Subject: fixed pivot shaft at the foot of a lifting linkage in a warehouse vehicle.

Measured from the vehicle's middle plane, the same on both sides:
- chassis walls from 130 to 140 mm, with bosses inward to 107.5 mm, all bored 30 mm;
- one link plate from 89 to 104 mm, turning on the shaft in a PTFE-lined bush of 30 mm bore and 16 mm length.

The links swing through 32° at each lift, a million times in the vehicle's life. With the payload off centre, one link presses on the shaft with up to 5.2 kN.

The linkage is lowered into the chassis complete, and the shaft then goes in from one side through both walls. A cover 40 mm across and 6.5 mm thick, with a 9 mm hole, closes each end and must keep the shaft in place. Dry and dusty, with no regreasing. We build 400 a year.

Because it is pushed through two walls and two links, the shaft has one diameter from end to end: 29.95 mm, which slides into the 30 mm bores. Chamfers of 1 mm lead it in.

Bending is small, since the bosses come close to the links. The link's middle is 11 mm from the boss, so 5.2 kN gives 57 N m and 22 MPa. Wear decides the material instead. The bush sees 5,200/(30 × 16) = 11 MPa and runs dry, so it needs a hard, smooth partner. I turn the shaft from 42CrMo4, harden it and grind the diameter.

It is 280.4 mm long, 0.2 mm more than the walls at each end. The covers therefore tighten against the shaft and not against the walls, and it can float by 0.4 mm in all. Each end has an M8 thread 18 mm deep for the cover's screw.

The model, in FreeCAD:

```python
"""Lower shaft."""

import FreeCAD as App
import Part
from FreeCAD import Vector

MID = 10
GIRDER_Y = 130
GIRDER_OUT = GIRDER_Y + MID
SHAFT_D = 30
SHAFT_PLAY = 0.05
END_PLAY = 0.2
UP = Vector(0, 0, 1)
DOWN = Vector(0, 0, -1)
PITCH = {3: 0.5, 4: 0.7, 5: 0.8, 6: 1, 8: 1.25, 10: 1.5, 12: 1.75}


def blind_thread(point, way, d, length, drilled):
    """A tapped hole and its deeper core hole, sunk at point into the face that looks along way."""
    thread = Part.makeCylinder(d / 2, length, point, -way)
    core = Part.makeCylinder((d - PITCH[d]) / 2, drilled, point, -way)
    return [thread, core]


LOWER_HALF = GIRDER_OUT + END_PLAY
half = LOWER_HALF

r = (SHAFT_D - SHAFT_PLAY) / 2
shaft = Part.makeCylinder(r, 2 * half, Vector(0, 0, -half))
rims = [e for e in shaft.Edges if isinstance(e.Curve, Part.Circle)]
shaft = shaft.makeChamfer(1, rims)

for point, way in ((Vector(0, 0, half), UP), (Vector(0, 0, -half), DOWN)):
    for hole in blind_thread(point, way, 8, 18, 22):
        shaft = shaft.cut(hole)

result = shaft
Part.show(result)
```
